Four fittings screw into the floor of a robot's spray tank from below: a shut-off valve, a drain, a level sensor and a return line. Each has a G3/4 male thread 14 mm long. Design the threaded connection, of which 160 a year are needed. The floor is 1.5 mm stainless 304 sheet. The tank must drain through it, so nothing may stand above the floor's inner face. It sees crop chemicals, some 0.06 bar of liquid, and the weight and knocks of a valve with a strainer hanging from it.

The sheet is far too thin for a G3/4 thread, which has a pitch of 1.8 mm. A turned socket adds the length, in 304 like the floor, so that it welds readily and resists corrosion alike.

It is 38 mm across and 20 mm long, threaded right through, so the 14 mm male threads never bottom. The wall outside the thread is 5.8 mm, enough for a spanner's pull on the fitting.

A 32 mm spigot, 1.5 mm high, enters the floor and ends flush with its inner face, so no rim holds liquid back. The 3 mm shoulder round it sets the depth and squares the socket to the sheet before welding. The lower edge is chamfered by 1 mm.

The model, in CadQuery:

```python
"""Tank boss."""

import cadquery as cq

G34 = (26.44, 1.814)
TANK_T = 1.5
BOSS_D, BOSS_L, BOSS_SPIGOT = 38, 20, 32

TANK_BOSS = [
    (G34[0] / 2, 0),
    (BOSS_D / 2 - 1, 0),
    (BOSS_D / 2, 1),
    (BOSS_D / 2, BOSS_L),
    (BOSS_SPIGOT / 2, BOSS_L),
    (BOSS_SPIGOT / 2, BOSS_L + TANK_T),
    (G34[0] / 2, BOSS_L + TANK_T),
]

result = cq.Workplane("XZ").polyline(TANK_BOSS).close().revolve(360, (0, 0, 0), (0, 1, 0))
```
